We need the screw that alone drives a chain sprocket from its hub, and that breaks if the gearbox behind it jams, so the pilot keeps the control. One per servo, 300 a year.

Measured back from the sprocket's front face, on a radius of 11.8 mm: the sprocket is 2.8 mm thick with a 3.00 mm reamed hole. The hub flange follows, 10 mm thick, reamed 3.00 mm for its first 6.5 mm and tapped M2.5 for the rest. In front, a circlip in the hub's groove reaches out to radius 9.4 mm on this side and to 10.75 mm at its lugs, on the far side. The chain comes in to 15.7 mm.

It carries 5.8 N m in both directions over and over, in engine vibration. It must break before 19 N m, exactly between sprocket and flange, and leave the sprocket free to turn.

The break torque must be predictable and well above the working load, so the weak point is a turned neck, not the thread. It is C360 brass, turned from bar and nickel plated.

The neck is 2.7 mm across and lies at the joint face, 2.8 mm under the head: 5.73 mm² × about 235 MPa × 11.8 mm = 15.9 N m. At 5.8 N m it sees 86 MPa. Since that load reverses, the neck has a round root of 0.5 mm radius. Its fatigue life still needs a test.

The shank is 2.98 mm and runs 9 mm deep, so about 5.5 mm of it is guided in the flange and the screw can't rock. The M2.5 end behind a relief groove only holds it in. The 4.5 mm head clears the hub's retaining ring by 0.2 mm and has a 2 mm hexagon socket.

That clearance has to hold all the way round, because the head goes round with the sprocket once the neck breaks. With the circlip, it meets the lugs within half a turn: they reach 1.2 mm too far out, and the sprocket isn't surely free. Even a head no wider than the shank would catch them by 0.4 mm. So the circlip must go before the screw is made: the hub's designer is asked to replace it by a spiral retaining ring without lugs, for the same 14.3 x 1.1 mm groove and at most 9.35 mm in radius all round.

The model, in build123d:

```python
"""Sprocket screw. Its shank fits the reamed holes of sprocket and hub, and its neck lies between the two."""

import math
from build123d import *

LEAD_IN = 0.3
SLIP = 0.02
SPROCKET_T = 2.8
DRIVE_HEAD_D, DRIVE_HEAD_L, DRIVE_KEY = 4.5, 2.5, 2
DRIVE_HOLE_D = 3
DRIVE_SHANK_L = 9
DRIVE_THREAD = 2.5
DRIVE_SCREW_L = 13
DRIVE_NECK_D, DRIVE_NECK_R, DRIVE_SOCKET_DEEP = 2.7, 0.5, 1.3
DRIVE_RELIEF = (1.9, 0.7)  # diameter, width
DOWN = (Align.CENTER, Align.CENTER, Align.MAX)


def broken(profile):
    """The (diameter, z) corners of a turned profile; a third number chamfers its corner."""
    points = []
    for k, (d, z, *edge) in enumerate(profile):
        if not edge:
            points.append((d, z))
            continue
        for other in (profile[k - 1], profile[(k + 1) % len(profile)]):
            share = edge[0] / math.hypot((other[0] - d) / 2, other[1] - z)
            points.append((d + share * (other[0] - d), z + share * (other[1] - z)))
    return points


def half_section(profile):
    with BuildSketch(Plane.XZ, mode=Mode.PRIVATE) as section:
        corners = [(d / 2, z) for d, z in broken(profile)]
        make_face(Wire.make_polygon(corners).edges())
    return section.sketch


def groove(d, start, width):
    with BuildSketch(Plane.XY.offset(start), mode=Mode.PRIVATE) as ring:
        Circle(d / 2 + 2)
        Circle(d / 2, mode=Mode.SUBTRACT)
    extrude(ring.sketch, width, dir=(0, 0, 1), mode=Mode.SUBTRACT)


DRIVE_SHANK_D = DRIVE_HOLE_D - SLIP
DRIVE_NECK_Z, DRIVE_RELIEF_Z = -SPROCKET_T, -DRIVE_SHANK_L - DRIVE_RELIEF[1]
SPROCKET_SCREW = [(0, -DRIVE_SCREW_L), (DRIVE_THREAD, -DRIVE_SCREW_L, 0.3), (DRIVE_THREAD, -DRIVE_SHANK_L), (DRIVE_SHANK_D, LEAD_IN - DRIVE_SHANK_L), (DRIVE_SHANK_D, 0),
                  (DRIVE_HEAD_D, 0), (DRIVE_HEAD_D, DRIVE_HEAD_L, 0.25), (0, DRIVE_HEAD_L)]


def hexagon_socket(across, deep, top):
    with BuildSketch(Plane.XY.offset(top), mode=Mode.PRIVATE) as socket:
        RegularPolygon(across / 2, 6, major_radius=False)
    extrude(socket.sketch, -deep, mode=Mode.SUBTRACT)


with BuildPart() as screw:
    revolve(half_section(SPROCKET_SCREW))
    with Locations((0, 0, DRIVE_NECK_Z)):
        Torus(DRIVE_NECK_D / 2 + DRIVE_NECK_R, DRIVE_NECK_R, mode=Mode.SUBTRACT)
    groove(DRIVE_RELIEF[0], DRIVE_RELIEF_Z, DRIVE_RELIEF[1])
    hexagon_socket(DRIVE_KEY, DRIVE_SOCKET_DEEP, DRIVE_HEAD_L)
    with Locations((0, 0, DRIVE_HEAD_L - DRIVE_SOCKET_DEEP)):
        Cone(0, DRIVE_KEY / 2, 0.3 * DRIVE_KEY, align=DOWN, mode=Mode.SUBTRACT)  # the drill's point

result = screw.part
```
